- Holds the bearing on one side of a tilting camera drum; a motor carries the other side.
- Datum: the outer face of a 2.5 mm sheet-metal leg. It has a 20.1 mm hole on the tilt axis, and two M2.5 threads 14.5 mm from the axis, opposite each other.
- The bearing measures 10 x 19 x 5 mm. A fixed pin enters it from outside and may slide in it.
- A fixed fork leg stands 8.5 mm out from the datum. The drum's side has a 42 mm opening round this part.
- A hard landing loads the bearing with about 25 N.
- Wires cross the middle, so it must stay open.
- Make 25 a year.

The bearing must line up with a motor on the far side, so concentricity matters more than strength. I turn the piece from 6061-T6: the seat is bored in the same chucking as the outside, and the pilot is then turned true to that outside.

The 20 mm pilot is 1.8 mm long and centres the housing in the leg without coming through it. A 35 mm flange, 2 mm thick, takes the two screws and is still smaller than the drum's opening.

The seat is 18.98 mm, a light press for the outer ring, and has a shoulder with a 17 mm bore. The wall round it is 1.8 mm. Flange and bearing together stand 7 mm out, 1.5 mm short of the fork. The pin floats in the inner ring, so the sheet's bending errors don't load the bearing endways.

The part in CadQuery (millimetres):

```python
"""Bearing housing. Its flange lies on z = 0, on the sheet-metal leg's outer face; z points out to the fork."""

import cadquery as cq

CLEAR = {2: 2.4, 2.5: 2.9, 3: 3.4}  # clearance holes
GIMBAL_SCREW_R = 14.5
TILT_BEARING, HOUSING_D, HOUSING_FLANGE_D, HOUSING_PILOT_D, HOUSING_PILOT_L, HOUSING_BORE = (10, 19, 5), 22.5, 35, 20, 1.8, 17  # bearing 6800
HOUSING_SEAT = TILT_BEARING[1] - 0.02  # a press fit against a shoulder
FLANGE_T = 2


def turned(points):
    """A solid of revolution about z, from the (radius, height) corners of its half section."""
    return cq.Workplane("XZ").polyline(points).close().revolve(360, (0, 0, 0), (0, 1, 0))


seat, top = HOUSING_SEAT / 2, FLANGE_T + TILT_BEARING[2]
housing = turned([(HOUSING_BORE / 2, -HOUSING_PILOT_L), (HOUSING_PILOT_D / 2 - 0.3, -HOUSING_PILOT_L), (HOUSING_PILOT_D / 2, 0.3 - HOUSING_PILOT_L), (HOUSING_PILOT_D / 2, 0),
                  (HOUSING_FLANGE_D / 2, 0), (HOUSING_FLANGE_D / 2, FLANGE_T), (HOUSING_D / 2, FLANGE_T), (HOUSING_D / 2, top), (seat + 0.3, top), (seat, top - 0.3),
                  (seat, FLANGE_T), (HOUSING_BORE / 2, FLANGE_T)])
housing = (
    housing.copyWorkplane(cq.Workplane("XY", origin=(0, 0, FLANGE_T)))
    .polarArray(GIMBAL_SCREW_R, 0, 360, 2)
    .hole(CLEAR[2.5])
)

result = housing
```
